Design the larger of two heat-retaining panels over a silicone heater on a drum-shaped chamber, 150 a year; the heater is 323 mm across outside and may reach 145 °C in a fault. With angles from the drain and z from the chamber's back, the panel meets its neighbour at 66° and a 48.3 mm drain pipe at 360°, and may reach from z = 0 to 243, where a flange's radius begins. It must leave free a manifold strip 28 mm wide at 320° up to z = 210; a gas fitting at 125°, 26 mm wide from z = 62 to 174, with round 30 mm pads at z = 80 and 156, each on a flat 46 mm disc whose sides stand 0.6 mm above the heater; a port fitting 28 mm across at 205°, z = 226; an 8 mm spacer at 240°, z = 30; and switches on the heater at 300°, 28 mm wide from z = 70 to 214, whose 56 x 160 mm housing, centred at z = 140, seals on the panel.

The panel lies on a hot mat and has to wrap a 323 mm drum, so it is silicone sponge with a glass-cloth face, 4 mm thick. It is cut flat by laser, then wrapped and bonded. That needs no mould, and every window comes in the same cut.

It runs from the seam at 66° to 350°, about 810 mm round its middle. The last 10° leave nearly 4 mm beside the drain pipe for its weld. It is 240 mm wide, from z = 3 to 243, and stops where the flange's radius begins.

The manifold's and the front port's openings run out to the panel's edges as notches. The switch window is 34 x 150 mm, so the housing's 56 x 160 mm rim lands on sponge all round. A 12 mm window leaves about 2 mm round the spacer. Windows have corner radii of 3.5 to 6 mm, since sponge tears from sharp corners.

The model, in build123d:

```python
"""Long cover."""

from build123d import *

SHEET = 1.5  # spinning thins the wall, which is drawn even
BORE_R = 158.5
WALL_R = BORE_R + SHEET
NOZZLE_ANGLE = 320
FRONT_ANGLE, FRONT_Z = 205, 226
SEAT_ANGLE, SEAT_MID, SEAT_PITCH = 125, 118, 76
SEAT_ZS = (SEAT_MID - SEAT_PITCH / 2, SEAT_MID + SEAT_PITCH / 2)
MAT_T = 1.5
COVER_T, COVER_Z = 4, (3, 243)  # its cloth face is left smooth
COVER_R = WALL_R + MAT_T
BLANKET_GAP, SEAM_ANGLE, SEAM_GAP = 10, 66, 0.03  # the gaps are degrees to each side of the drain and of the seam
BOX_ANGLE, BOX_Z = 300, 140  # between two screws of the flange
BOX_L = 160
CORD_Z = 12
CLIP_REACH = 18
CLIP_ANGLE, CLIP_Z = 240, CORD_Z + CLIP_REACH  # between two screws of the flange
STUD_WINDOW = (SEAT_ANGLE, SEAT_MID, 30, 118, 6)
SEAT_WINDOWS = [(SEAT_ANGLE, z, 46, 34, 6) for z in SEAT_ZS]
MANIFOLD_NOTCH = (NOZZLE_ANGLE, 100, 30, 236, 6)
FRONT_NOTCH = (FRONT_ANGLE, FRONT_Z, 32, 50, 6)
BOX_WINDOW = (BOX_ANGLE, BOX_Z, 34, BOX_L - 10, 4)
CLIP_WINDOW = (CLIP_ANGLE, CLIP_Z, 12, 12, 3.5)
THROUGH_BOTH = [MANIFOLD_NOTCH, FRONT_NOTCH, STUD_WINDOW, CLIP_WINDOW]
LONG_COVER = (COVER_R, COVER_T, (SEAM_ANGLE + SEAM_GAP, 360 - BLANKET_GAP), COVER_Z, [*THROUGH_BOTH, *SEAT_WINDOWS, BOX_WINDOW])


def on_wall(angle, z, r=WALL_R):
    """A place on the side of the bowl: x runs round it, y to the mouth, z outward."""
    return Rot(Z=angle) * Pos(r, 0, z) * Plane.YZ.location


def ply(r, thickness, angles, zs, windows):
    """A sheet of silicone that is wrapped round the bowl."""
    with BuildPart() as sheet:
        with BuildSketch(Plane.XZ.rotated((0, 0, angles[0]))), Locations((r, zs[0])):
            Rectangle(thickness, zs[1] - zs[0], align=Align.MIN)
        revolve(revolution_arc=angles[1] - angles[0])
        for angle, z, width, length, corner in windows:
            with BuildSketch(Plane(on_wall(angle, z, r))):
                RectangleRounded(width, length, corner)
            extrude(amount=2 * COVER_T, both=True, mode=Mode.SUBTRACT)
    return sheet.part


result = ply(*LONG_COVER)
```
